- Closes the top of a furnace lid, over 230 V heater terminals and thermocouples. It comes off for service, but only with a tool.
- Datum: the lid's middle at the joint with the case; x toward the outlet, y rearward, z up, in mm.
- The lid's painted walls measure 600 x 370 outside and end at z 177.
- Two ledges inside the front and rear walls have their upper faces at z 178.5, with 3.3 pilot holes at x = -220, 0 and 220, y = ±172.
- Cooling slots in the rear wall reach up to z 141.5 and must stay open.
- Two earth wires with M4 ring ends arrive here: one outside near (-278, 165), one inside near (-245, 110).
- Warm, dry air rises against it from inside.
- 40 a year.

The cover has to keep fingers and dropped screws away from live terminals, and be earthed itself.

- **Form:** a shallow pan in 1.5 mm DC01, cut by laser, folded down on four sides and powder coated. The rims stiffen the large flat top.
- **Fit:** 603.6 x 373.6 mm outside leaves 0.3 mm a side over the walls, enough for the paint on both.
- **Rim:** 30 mm deep. It laps the walls by 27 mm and hides the gap above them. It ends at z 150, 8.5 mm above the cooling slots; a rim of 40 mm would start to cover them.
- **Fixing:** six 4.5 mm holes over the ledges' pilot holes, for tapping screws, so a screwdriver is needed to open it.
- **Earth:** a hole for a pressed-in M4 nut takes the outer wire, and one for a pressed-in M4 stud the inner. Both points are masked from the paint, which would insulate them.

The model, in build123d:

```python
"""Top cover. Here z 0 is its upper face, which lies at z 180 from the lid's datum; x and y are the datum's own."""

from build123d import *

UP = (0, 0, 1)
LEFT = (-1, 0, 0)
RIGHT = (1, 0, 0)
FRONT = (0, -1, 0)
BACK = (0, 1, 0)
ADD, CUT = Mode.ADD, Mode.SUBTRACT
SAME = Rot(0, 0, 0)
OVER = Rot(180, 0, 0)


def pm(size, middle=0):
    return middle - size, middle + size


def grid(xs, ys):
    return [(x, y) for x in xs for y in ys]


def row(pitch, count, middle=0):
    return [middle + pitch * (k - (count - 1) / 2) for k in range(count)]


def at(x, y, z, way=UP, across=None):
    """A place whose z axis points the given way."""
    return Location(Plane((x, y, z), x_dir=across or (BACK if abs(way[0]) == 1 else RIGHT), z_dir=way))


SHEET = 1.5
CLEAR = {3: 3.4, 4: 4.5, 5: 5.5, 6: 6.6}
CLINCH_HOLE = {3: 4.2, 4: 5.4, 5: 6.4, 6: 8.75}
CASE_L = 600
CASE_W = 370
CAP_H = 30
LEDGE_Y = 172
LEDGE_HOLES = row(220, 3)
COVER_STUD = (-245, 110)
COVER_EARTH = (-278, 165)
PLANES = {"X": Plane.YZ, "Y": Plane.XZ, "Z": Plane.XY}
MIDDLE = [(0, 0)]


def plane_of(axis):
    return PLANES[axis] if isinstance(axis, str) else Plane(axis)


def outline(corners):
    """A polygon; a third number rounds that corner, or chamfers it if negative."""
    with BuildSketch() as sketch:
        Polygon(*[corner[:2] for corner in corners], align=None)
        for x, y, size in (corner for corner in corners if len(corner) == 3):
            (fillet if size > 0 else chamfer)(sketch.vertices().sort_by_distance((x, y, 0))[0], abs(size))
    return sketch.sketch


def pad(sketch, start, end, axis="Z", mode=ADD):
    plane = plane_of(axis)
    low = -max(start, end) if plane is PLANES["Y"] else min(start, end)
    extrude(plane.offset(low) * sketch, abs(end - start), dir=plane.z_dir, mode=mode)


def prism(corners, start, end, axis="Z", mode=ADD):
    pad(outline(corners), start, end, axis, mode)


def slab(width, height, start, end, spots=MIDDLE, axis="Z", mode=ADD, r=0):
    with BuildSketch() as sketch:
        with Locations(*spots):
            RectangleRounded(width, height, r) if r else Rectangle(width, height)
    pad(sketch.sketch, start, end, axis, mode)


def disc(d, start, end, spots=MIDDLE, axis="Z", mode=ADD):
    with BuildSketch() as sketch:
        with Locations(*spots):
            Circle(d / 2)
    pad(sketch.sketch, start, end, axis, mode)


def holes(d, start, end, spots=MIDDLE, axis="Z"):
    disc(d, start, end, spots, axis, CUT)


def folded(line, t, start, end, axis="Z"):
    """Sheet folded along a line, with the metal on its left and an inside radius of one thickness."""
    points = [Vector(*point) for point in line]
    ways = [(b - a).normalized() for a, b in zip(points, points[1:])]
    lefts = [Vector(-way.Y, way.X) for way in ways]
    near, far = [], []
    for point, before, after in zip(points, lefts[:1] + lefts, lefts + lefts[-1:]):
        across, turn = point + (before + after) * (t / (1 + before.dot(after))), before.cross(after).Z
        radii = ((), ()) if abs(turn) < 1e-9 else ((2 * t,), (t,)) if turn > 0 else ((t,), (2 * t,))
        near.append((point.X, point.Y, *radii[0]))
        far.append((across.X, across.Y, *radii[1]))
    prism(near + far[::-1], start, end, axis)


def pan(length, width, rims, t, place=SAME):
    """A floor with rims folded up (one height, or front, right, back and left), relieved and closed at the corners."""
    slab(length - 4 * t, width - 4 * t, 0, t, axis=place)
    for side, height in enumerate(rims if isinstance(rims, tuple) else [rims] * 4):
        half, reach = (width / 2, length / 2) if side % 2 else (length / 2, width / 2)
        edge = place * Rot(0, 0, 90 * side) * at(0, 0, 0, LEFT, FRONT)
        if height:
            folded([(reach - 3 * t, 0), (reach, 0), (reach, height)], t, *pm(half - 2 * t), edge)
            slab(t, height - 2 * t, *pm(half - t - 0.15), [(reach - t / 2, height / 2 + t)], edge)


with BuildPart() as cover:
    pan(CASE_L + 2 * SHEET + 0.6, CASE_W + 2 * SHEET + 0.6, CAP_H, SHEET, OVER)
    holes(CLEAR[4], -SHEET, 0, grid(LEDGE_HOLES, pm(LEDGE_Y)))
    holes(CLINCH_HOLE[4], -SHEET, 0, [COVER_EARTH])
    holes(4, -SHEET, 0, [COVER_STUD])

result = cover.part
```
